- One of two fences that centre a stack of paper on a feeder's tray. It sets the front edge and moves in step with its partner.
- Datum: tray's middle line on the paper face, with x = 0 at the tray's outer edge; x negative toward the feeder, y negative to the front.
- Its paper side moves from y = -45 to -108.5.
- Tray: 2 mm thick, with a slot 8.4 mm wide centred on x = -166, from y = -31 to -110.7.
- Below it runs an ABS rack 3 mm thick, its top 2.2 mm under the paper face. The rack has two 3.15 mm holes at y = -34 and -44 when the fence is at -45, and must be fixed for good.
- Stack up to 5.6 mm high at the feeder; it also lies over the slot.
- The feeder's hood begins at x = -189, 15.6 mm above the face.
- Pushed with a finger. 40,000 a year.

A finger pushes the fence while the rack below holds it, so fence, foot and stem are one ABS moulding. ABS also welds to the ABS rack: two 3 mm pegs enter its holes, and two pointed ridges under the stem are melted ultrasonically, without screws under the tray. The pegs alone wouldn't hold reliably, as they are 0.15 mm loose in their holes, and a flat stem would leave no ridge to melt. The ridges are 0.4 mm high, 0.8 mm wide and 14 mm long, and run past the pegs at x = -168.8 and -163.2. As they melt, the rack closes up to the stem.

The fence is 2.2 mm thick at its root and 64.5 mm long. It is highest near the feeder, almost 24 mm, which gives the finger a broad face and covers the full stack where alignment counts. From there it slopes down to about 4 mm. Its inner end at x = -183.5 stays clear of the hood.

Paper lies on the foot, so that is only 1.2 mm high, with edges bevelled at 30 degrees from upright to let sheets slide over. The stem is 8 mm wide in the 8.4 mm slot and 2.2 mm deep, which leaves 0.2 mm between the tray's underside and the rack. The gate is at the outer foot of the fence, away from the paper.

The part in CadQuery (millimetres):

```python
"""Front guide."""

import cadquery as cq

THIN = 2
DRAFT = 0.6
PLAY = 0.2
FRONT = -143
REAR = 157
TRAY_L = 191
GUIDE_Y = 45
FENCE_T = 2.2
FENCE = [(-183.5, 0), (-182, 26.8), (-121, 3.8), (-119, 0)]
PINION_X = -166
STEM_Y = (31, GUIDE_Y + FENCE_T)
STEM_W = 8
STEM_PEGS = (34, 44)
RACK_T = 3
RIDGE_X = 2.8
RIDGE_W = 0.8
RIDGE_H = 0.4
RIDGE_L = 14

# Fence: a drafted wall trimmed to its (x, z) outline
outline = (
    cq.Workplane("XZ", origin=(0, REAR, 0))
    .polyline(FENCE)
    .close()
    .extrude(REAR - FRONT)
    .edges("|Y")
    .edges(">>X[-2]")
    .fillet(3)
    .edges("|Y")
    .edges(">Z")
    .fillet(7)
)
fence = (
    cq.Workplane("XY")
    .center(-TRAY_L / 2, -(GUIDE_Y + FENCE_T / 2))
    .rect(TRAY_L, FENCE_T)
    .extrude(30, taper=DRAFT)
    .intersect(outline)
)

# Foot with sloping sides
foot_y = (STEM_Y[0] - 3, GUIDE_Y + 2)
foot = (
    cq.Workplane("XY")
    .center(PINION_X, -(foot_y[0] + foot_y[1]) / 2)
    .rect(30, foot_y[1] - foot_y[0])
    .extrude(1.2, taper=30)
)

# Stem and its pegs
stem = (
    cq.Workplane("XY")
    .center(PINION_X, -(STEM_Y[0] + STEM_Y[1]) / 2)
    .rect(STEM_W, STEM_Y[1] - STEM_Y[0])
    .extrude(-THIN - PLAY)
)
pegs = (
    cq.Workplane("XY", origin=(0, 0, -THIN - PLAY))
    .pushPoints([(PINION_X, -y) for y in STEM_PEGS])
    .circle(3 / 2)
    .extrude(-RACK_T)
)

# Pointed ridges on both sides of the pegs, which melt in the weld to the rack
ridge_y = -(STEM_Y[0] + STEM_Y[1] - RIDGE_L) / 2
ridge = (
    cq.Workplane("XZ", origin=(PINION_X - RIDGE_X, ridge_y, -THIN - PLAY))
    .polyline([(-RIDGE_W / 2, 0), (RIDGE_W / 2, 0), (0, -RIDGE_H)])
    .close()
    .extrude(RIDGE_L)
)
ridges = ridge.union(ridge.translate((2 * RIDGE_X, 0, 0)))

result = fence.union(foot).union(stem).union(pegs).union(ridges)
```
